- Airtight link between a disc filter and the air socket above it, in the nose of a pipette controller.
- Heights in mm from the filter's upper face, z = 0.
- Filter: 28.5 across, with a central hub 6.5 in diameter and 8 high. It is pulled off downward by hand.
- Socket: 12.8 in diameter at its mouth, z = 2.1, narrowing to 12.5 at a flat roof, z = 12.2. A 1.8 air hole opens in the roof's centre. The socket's wall is 16.2 outside.
- Round the socket stands a ring, 26.3 inside, that ends at z = 1.1.
- A rubber part below presses the filter up. A hard stop elsewhere in the nose limits how far, to about the heights given here.
- Air at up to 0.3 bar, suction or pressure.
- An overfilled pipette may wet it. It must come out without tools and stand 121 °C steam for 20 minutes.
- 20,000 a year.

Two joints have to seal, one on the filter's hub and one in the socket, and both must come apart by hand. Silicone does this by stretch and squeeze alone and stands the autoclave. It is compression moulded.

- **Hub:** the bore is 6.0 to 6.1 mm and stretches over the 6.5 mm hub. Its mouth opens to 7.1 mm, so the hub finds its way in.
- **Socket:** a band 13 mm across, up to z = 4, seals and grips in the socket's 12.8 mm mouth. Above it the body is slimmed to 11.6 mm, and a 0.7 mm bevel between the two leads the band in. Silicone changes shape but not volume. A body 13 mm across all the way up would put about 1290 mm³ of it above the brim, for 1140 mm³ of room with the hub in and the airway open. It would pinch the airway shut or hold the filter about 1 mm too low. The slimmed body has about 1070 mm³ there.
- **Roof:** at 12.7 mm the piece is 0.5 mm longer than its room, so its top face is pressed round the air hole. The hard stop keeps that squeeze from growing.
- **Airway:** 2.6 mm, so with the body slimmed it does not cover the 1.8 mm hole if it sits slightly off centre.
- **Brim:** 19 mm across and 1.2 mm thick. It reaches 1.4 mm past the socket's wall and leaves 0.9 mm below the mouth for a fingernail.

The mould parts at the brim's lower face, which keeps that flash off the socket fit.

The model, in OpenSCAD:

```openscad
// Gasket. Stretched over the filter's hub, and longer than its room. It is pulled out by its brim.

$fn = 96;

FILTER_Z = 124.4;
FILTER_T = 4.6;
SPIGOT_L = 8;
HUB_D = 6.5;
GASKET_D = 13;
GASKET_BAND = 4;  // top of the band that seals in the socket's mouth
GASKET_BODY_D = 11.6;  // slimmer above the band, so that the squeezed silicone has room
GASKET_TOP = 141.2;
GASKET_SQUEEZE = 0.5;
GASKET_BRIM_D = 19;

top = GASKET_TOP + GASKET_SQUEEZE - FILTER_Z - FILTER_T;
r = GASKET_D / 2;
body_r = GASKET_BODY_D / 2;

rotate_extrude()
    polygon([
        [HUB_D / 2 + 0.3, 0],
        [GASKET_BRIM_D / 2, 0],
        [GASKET_BRIM_D / 2, 1.2],
        [r, 1.2],
        [r, GASKET_BAND],
        [body_r, GASKET_BAND + r - body_r],  // the bevel leads the band in
        [body_r, top - 0.6],
        [body_r - 0.6, top],
        [1.3, top],
        [1.3, SPIGOT_L + 0.3],
        [HUB_D / 2 - 0.25, SPIGOT_L + 0.3],
        [HUB_D / 2 - 0.2, 0.8]
    ]);
```
